Needed: 800 a year, four for each aircraft. A streamlined cap closes the rear of a pusher motor and turns with it. Datum: the motor's propeller seat; lengths run rearward, in mm.

- Motor: 33 across. Its end slopes away from the cap: it is 26 across at 0.6 ahead of the seat, and reaches the full 33 at 4.2 ahead. The seat is 12.4 across with small radial teeth. The shaft is 5 across and 16 long.
- Propeller: hub 12.4 across and 7 thick, with two blades about 9.5 wide where they leave the cap. It must go in and out of the cap.
- Nut: M5, flange 11.8 across, turned with an 8 mm nut driver 12 across. It clamps the hub, the cap and the seat together with 1.2 kN.
- Speed: about 37,000 rpm in flight, and 42,000 on a full battery.
- Peak torque through the clamped faces: 0.29 N m.
- It must run true and light, since it overhangs the bearings.
- Outdoor use, 0 to 40 °C.

Speed rules this part. At 42,000 rpm the rim moves at 71 m/s, and even an uncut nylon ring would carry ρv² = 5 MPa. Two blade windows, 14 mm wide, cut the ring, so the wall needs holding at both ends of them. A flanged bridge does it at the motor, and a hoop 3 mm long does it past the windows.

The wall is 0.9 mm and the tip is hollow, because mass far from the bearings lowers the whirl speed. The bridge is 2.5 mm thick, with a haunch at each end to stiffen it. The hub slides in through the windows and seats between the haunches.

The cap reaches 27 mm behind the seat, where it ends in a 12.5 mm mouth for the nut driver. Its rim reaches 2.3 mm ahead of the seat, so it is 29.3 mm long in all. I sinter it from PA12 along its axis, which gives even strength without supports. The bore is then reamed to 5.02 mm, so that it runs true on the shaft. A sintered hole can come out 0.3 mm too wide, and one drawn at 5.02 mm would then leave the reamer nothing to cut. So the program draws the bore at 4.6 mm, as it is sintered. At its widest it comes out at 4.9 mm, and the reamer still takes 0.12 mm off the diameter.

The part in OpenSCAD (millimetres):

```openscad
// Spinner. Its origin lies in the face that bears on the motor's propeller seat; rearward is -z, and the blade windows face x.

$fn = 96;
eps = 0.01;

GAP = 0.3; // overlap that joins the bridge, the haunches and the rim to the wall
LEAD_IN = 0.5;
SPINNER_R = 16.25;
SPINNER_RIM = 2.3;
SPINNER_L = 27;
SPINNER_TIP_R = 6.8;
SPINNER_MOUTH_D = 12.5; // the mouth passes an 8 mm nut driver
BRIDGE_T = 2.5;
BRIDGE_W = 12.5;
BRIDGE_FLARE = 2.5;
HAUNCH_L = 8; // the haunches stiffen the bridge against whirl and leave room for a 14 mm hub
HAUNCH_H = 4;
SPINNER_WALL = 0.9;
SPINNER_LIP = 0.8;
SPINNER_STEP = 1;
SPINNER_FLANGE = 3.5; // the flange and a hoop past the windows hold the wall in at speed; the tip is hollow
SPINNER_COVE = 6;
SPINNER_HOOP = 3;
BLADE_WINDOW_W = 14;
BLADE_WINDOW_H = 15.5;
BLADE_WINDOW_R = 2;
SPINNER_BORE = 5.02; // the part is drawn as sintered; its bore is then reamed to this size, for the M5 shaft
SINTERED_BORE = 4.6;

inner = SPINNER_R - SPINNER_WALL;
bore = SPINNER_MOUTH_D / 2;
bend = (pow(SPINNER_L, 2) + pow(SPINNER_R - SPINNER_TIP_R, 2)) / (2 * (SPINNER_R - SPINNER_TIP_R));
hollow = bend - SPINNER_WALL;
hoop = BLADE_WINDOW_H + SPINNER_HOOP;
cove = BLADE_WINDOW_H - SPINNER_COVE;
haunch = BRIDGE_T + HAUNCH_H;
mouth = sqrt(pow(hollow, 2) - pow(bore + bend - SPINNER_R, 2));

// point of the wall's arc of radius r, at a drop below the seat
function wall_point(r, drop) = [SPINNER_R - bend + sqrt(r * r - drop * drop), -drop];
function wall_arc(r, from, to, steps = 32) =
    [for (i = [0 : steps]) wall_point(r, from + (to - from) * i / steps)];

module shell() {
    rotate_extrude()
        polygon(concat(
            [
                [inner - GAP, 0],
                [inner - GAP, SPINNER_STEP],
                [SPINNER_R - SPINNER_LIP, SPINNER_STEP],
                [SPINNER_R - SPINNER_LIP, SPINNER_RIM],
                [SPINNER_R, SPINNER_RIM]
            ],
            wall_arc(bend, 0, SPINNER_L),
            [[bore, -SPINNER_L]],
            wall_arc(hollow, mouth, hoop),
            [
                [bore + LEAD_IN, -hoop],
                [bore, LEAD_IN - hoop],
                [bore, -BLADE_WINDOW_H - LEAD_IN]
            ],
            wall_arc(hollow, cove, 0)
        ));
}

module blade_windows() {
    rotate([90, 0, 90])
        linear_extrude(4 * SPINNER_R, center = true)
            offset(r = BLADE_WINDOW_R)
                square([BLADE_WINDOW_W - 2 * BLADE_WINDOW_R, 2 * (BLADE_WINDOW_H - BLADE_WINDOW_R)], center = true);
}

module bridge() {
    translate([0, 0, -BRIDGE_T])
        linear_extrude(BRIDGE_T)
            difference() {
                circle(inner + GAP);
                // openings beside the bridge, with flared corners
                offset(r = BRIDGE_FLARE) offset(delta = -BRIDGE_FLARE)
                    difference() {
                        circle(SPINNER_R - SPINNER_FLANGE);
                        square([BRIDGE_W, 2 * SPINNER_R], center = true);
                    }
                for (x = [-SPINNER_R, SPINNER_R])
                    translate([x, 0])
                        square([SPINNER_R, BLADE_WINDOW_W], center = true);
            }
}

module haunches() {
    intersection() {
        rotate_extrude()
            polygon([
                [inner + GAP, eps - BRIDGE_T],
                [inner - HAUNCH_L, eps - BRIDGE_T],
                [inner - HAUNCH_L, -BRIDGE_T],
                wall_point(hollow, haunch) + [GAP, 0],
                [inner + GAP, -BRIDGE_T]
            ]);
        cube([BRIDGE_W, 2 * SPINNER_R, SPINNER_L], center = true);
    }
}

module shaft_hole() {
    sink_r = SPINNER_BORE / 2 + LEAD_IN; // the reamer leaves LEAD_IN of the countersink
    sink_h = sink_r - SINTERED_BORE / 2;
    translate([0, 0, -BRIDGE_T - eps])
        cylinder(r = SINTERED_BORE / 2, h = BRIDGE_T + 2 * eps);
    translate([0, 0, -sink_h])
        cylinder(r1 = SINTERED_BORE / 2, r2 = sink_r + eps, h = sink_h + eps);
}

difference() {
    union() {
        difference() {
            shell();
            blade_windows();
        }
        bridge();
        haunches();
    }
    shaft_hole();
}
```
